Three hardened pins make up the cross of a universal joint, and something has to lock them together for good. They are press-fitted and carry the working load themselves; this part only stops them creeping out under reversing load.

Put the datum at the joint's centre. A straight passage runs through the pins: 2.7 mm in diameter out to 1.6 mm either side, then 2.5 mm, opening in 90 degree countersinks that reach 4 mm at the end faces, 10 mm from the centre. The middle pin slides across the passage and may sit 0.1 mm off when the part goes in; afterwards it must be trapped. The two outer pins must be held inward.

Both ends can be reached by a tool through 5 mm openings. Nothing may stand beyond the end faces. The joint is never taken apart. Quantity: 1,500 a year.

A permanent lock with access at both ends suits a rivet: a plain length of annealed C10C wire, soft enough to fill the holes and form heads without a thread or a loose part.

The wire is 2.4 mm, which slides through the 2.5 mm holes and still passes with the middle pin 0.1 mm off. Pointed punches spread both ends at once. The shank swells first, to 2.5 mm in the outer pins and 2.7 mm in the middle one, which traps that pin. Then the heads form.

They are 3.6 mm across, a lip of 0.55 mm all round, and finish 9.95 mm from the centre, inside the end faces. Each keeps the punch's dimple, 2.7 mm wide and 0.5 mm deep.

The set shape holds about 102 mm³. Wire of 2.4 mm has a section of 4.52 mm², so the blank is 22.6 mm long and stands 1.3 mm proud at each end before setting.

The part in CadQuery (millimetres):

```python
"""Rivet. As set: along Z, centre at the origin, each end spread into its countersink by a pointed punch."""

import cadquery as cq

PIN_END = 10  # from the joint's centre
FLATS = 3.2  # across the middle pin's two flats, on which the outer pins seat
CROSS_HOLE = 2.7
RIVET_HOLE = 2.5
COUNTERSINK_D = 4
HEAD_D = 3.6
HEAD_RIM = 0.15
DIMPLE_D, DIMPLE_DEPTH = 2.7, 0.5

belly, neck, head = CROSS_HOLE / 2, RIVET_HOLE / 2, HEAD_D / 2  # the wire swells to fill all three pins
seat = PIN_END - COUNTERSINK_D / 2 + head
root = seat - head + neck
rivet = (
    cq.Workplane("XZ")
    .polyline([
        (0, 0), (belly, 0), (belly, FLATS / 2 - belly + neck), (neck, FLATS / 2), (neck, root), (head, seat),
        (head - HEAD_RIM, seat + HEAD_RIM), (DIMPLE_D / 2, seat + HEAD_RIM), (0, seat + HEAD_RIM - DIMPLE_DEPTH),
    ])
    .close()
    .revolve(360, (0, 0, 0), (0, 1, 0))
    .mirror("XY", union=True)
)

result = rivet
```
